On top of a driverless truck's mast stands a hollow post that holds a 0.52 kg navigation lidar steady and hides its cables. This piece is the post's back and sides. It joins a base plate below to a cap 596 mm above it; the cap is 230 mm wide, and its rear corners are rounded to 6 mm. Measured from the post's rear face, a removable front cover, 226 mm wide, slides between the sides and reaches back to 66 mm. The cover carries three M4 nuts in each side, 78 mm from the rear face and 40, 300 and 560 mm above the base plate. The truck brakes at up to 1.5 m/s², or about 2.8 m/s² if its power fails, and works indoors. Yearly need: 20.

The lidar is light, so stiffness and access decide the shape rather than strength. A U of 1.5 mm S235, laser cut and bent twice, gives back and sides in one piece. Its open front lets the cables be laid before the cover goes on, and the screwed cover then closes the section against twist.

The U is 230 wide outside, to match the cap, and 227 inside, to take the cover. Sheet of 2 mm would leave the 226 cover no play, and powder coat on the four meeting faces takes about 0.3 more, so it would bind. Sheet of 1.5 mm leaves about 0.7. It is stiff enough: at 2.8 m/s² the lidar pushes with 1.5 N, which bends even the open U by less than 0.01. Bends of 4.5 inside radius give the cap's 6 mm corners. The sides are 90 deep, so they overlap the cover by 24 and the screws sit in the middle of that lap. Six 4.5 mm holes take the M4 screws.

Both ends are cut square at 596 and welded to base plate and cap, then the post is powder coated.

The part in CadQuery (millimetres):

```python
"""Post shell, drawn where it stands on the truck: its rear face lies at x = -45, its open front faces -x, and the base plate's top is at z = 1120."""

import cadquery as cq

MAST_X, MAST_HALF, MAST_TOP, CHANNEL = -95, 115, 1110, (100, 45, 10.5)  # channel: web, flange, wall
MAST_REAR = MAST_X + CHANNEL[0] / 2
POST_SEAM = -135
POST_LAP = 24
POST_TOP = 1720
POST_T = 1.5  # leaves the 226 cover 1 of play before powder coating
POST_FLANGE_T = 10
POST_CAP_T = 4
POST_Z = (MAST_TOP + POST_FLANGE_T, POST_TOP - POST_CAP_T)
POST_SCREW_X, POST_SCREW_Z = POST_SEAM + POST_LAP / 2, (1160, 1420, 1680)
METRIC = {3: (3.4, 0.5, 5.5, 5.5, 2.4), 4: (4.5, 0.7, 7, 7, 3.2), 5: (5.5, 0.8, 8.5, 8, 4.7), 6: (6.6, 1, 10, 10, 5.2), 8: (9, 1.25, 13, 13, 6.8),
          10: (11, 1.5, 16, 16, 8.4), 12: (13.5, 1.75, 18, 18, 10.8), 16: (17.5, 2, 24, 24, 14.8), 20: (22, 2.5, 30, 30, 18)}
CLEAR = {d: row[0] for d, row in METRIC.items()}


def rounded_block(rear, half, radius):
    """A block from the seam to the rear, as high as the post, with its two rear uprights rounded."""
    return (
        cq.Workplane("XY", origin=(POST_SEAM, 0, POST_Z[0]))
        .box(rear - POST_SEAM, 2 * half, POST_Z[1] - POST_Z[0], centered=(False, True, False))
        .edges("|Z and >X")
        .fillet(radius)
    )


screw_holes = (
    cq.Workplane("XZ")
    .pushPoints([(POST_SCREW_X, z) for z in POST_SCREW_Z])
    .circle(CLEAR[4] / 2)
    .extrude(MAST_HALF + 1, both=True)
)

shell = (
    rounded_block(MAST_REAR, MAST_HALF, 4 * POST_T)
    .cut(rounded_block(MAST_REAR - POST_T, MAST_HALF - POST_T, 3 * POST_T))
    .cut(screw_holes)
)

result = shell
```
